On top of a vineyard robot, about 1.9 m up, a shallow housing carries the aerials and shelters their cables. Design its top.

Coordinates: x from the middle, y rearward from the housing's front.
- Satellite antenna: its mount has a 90 mm foot at (0, 358), held by an M8 bolt from below. A branch may push it with 100 N, 80 mm above the surface.
- A flat aerial, 44 × 80 mm, holds on by its own magnet at (−170, 310).
- Two 42 mm plates for other aerials are stuck on at (148, 358) and (−5, 180).
- Three leads go in behind the antenna through a grommet for a 20 mm hole in 2 mm sheet.
- To be covered: two posts, x = 155 to 195 on either side, y = 276 to 399; and a 94 mm beacon under (0, 92).
- Three threaded pillars and the housing's walls join it from below.
- Rain, sun, twigs. 20 a year.

One aerial holds on by a magnet, which rules out aluminium and plastic. I use 1.9 mm steel sheet, DC01, laser-cut flat; it also suits the grommet and welds to the walls and pillars.

The outline follows what lies below. The front is 130 mm wide and broadens over the beacon. From y = 270 to the back edge at 430 it is 396 mm wide, which covers the posts with 3 mm to spare on each side. The piece weighs about 2 kg.

A branch at the antenna gives 100 × 80 = 8 N m. The 90 mm foot spreads it, so the bolt gains only about 180 N and the sheet needs no doubler. The bolt hole is 9 mm. The lead hole sits at (−30, 412), behind the antenna's foot and 8 mm clear of the back edge. There are no other holes, so little water can get in.

The part in CadQuery (millimetres):

```python
"""Head roof."""

import cadquery as cq

PANEL = 1.9
THIN_R = 2
CLEAR = {3: 3.4, 4: 4.5, 5: 5.5, 6: 6.6, 8: 9, 10: 11, 12: 13, 16: 17, 20: 21}
HEAD_PLAN = ((65, 0), (165, 210), (198, 270), (198, 430))
ANTENNA_Y = 358
ROOF_HOLE = (-30, 412)
SMALL_HOLE = 20


def symmetric(half):
    """An outline from its right half."""
    return [*half, *((-x, y) for x, y in reversed(half))]


roof = (
    cq.Workplane("XY", origin=(0, 0, -PANEL))
    .polyline(symmetric(HEAD_PLAN))
    .close()
    .extrude(PANEL)
    .edges("|Z")
    .edges("not >Y")
    .fillet(THIN_R + PANEL)
)
roof = (
    roof.faces(">Z")
    .workplane(origin=(0, 0, 0))
    .pushPoints([(0, ANTENNA_Y)])
    .hole(CLEAR[8])
    .pushPoints([ROOF_HOLE])
    .hole(SMALL_HOLE)
)

result = roof
```
